Three knobs on a radio's front turn in front of a bright panel, which also marks where the set is off.

- Recess for the panel: 39.5 x 113 mm, 1 mm deep, with a flat floor in a black plastic frame.
- Three 6 mm shafts pass through on the upright centre line, one in the middle and one 35 mm above and below it.
- Knobs are 23 mm across; their back edges stand 1.5 mm above the recess floor and must not rub.
- The off mark belongs straight above the lowest shaft and must be visible with the knob on.
- Fingers touch it daily; it must not tarnish.
- Quantity: 50,000 a year.

Brushed and anodised aluminium 5052-H32 gives a bright face that fingers do not stain. At 0.5 mm it blanks cleanly, lies flat on its glue and leaves 1 mm under the knobs.

The outline is 39.1 x 112.6 mm, 0.2 clear on every side, with corners of 0.5. The three holes are 8 mm: each shaft has 1 mm all round, so the panel never has to line up with the shafts exactly, and the knobs cover the gaps.

The off mark is a tick 0.6 wide and 2 long, pressed 0.2 deep. Its middle is 13.5 mm above the lowest shaft, so it begins 1 mm outside the knob's edge. Holes and tick are struck at one station and the outline at the next, which keeps them in register.

CAD program (OpenSCAD, mm):

```openscad
// Control plate.

$fn = 96;

OPEN_W = 220;
OPEN_H = 113;
PLAY = 0.2;
DIAL_U = 44.5;
DIAL_W = 50;
DIVIDER = 1;
PLATE_W = OPEN_W / 2 - DIAL_U - DIAL_W / 2 - DIVIDER;
KNOB_PITCH = 35;
PLATE_T = 0.5;
SHAFT_HOLE = 8;
OFF_TICK = [0, 13.5 - KNOB_PITCH, 0.6, 2];  // u, v, width, height

CORNER_R = 0.5;

module plate() {
    linear_extrude(PLATE_T)
        difference() {
            offset(r = CORNER_R)
                square([PLATE_W - 2 * PLAY - 2 * CORNER_R,
                        OPEN_H - 2 * PLAY - 2 * CORNER_R], center = true);
            for (k = [1, 0, -1])
                translate([0, k * KNOB_PITCH])
                    circle(d = SHAFT_HOLE);
        }
}

// the tick at which the set is off
module tick() {
    translate([OFF_TICK[0], OFF_TICK[1], PLATE_T])
        cube([OFF_TICK[2], OFF_TICK[3], 0.4], center = true);
}

difference() {
    plate();
    tick();
}
```
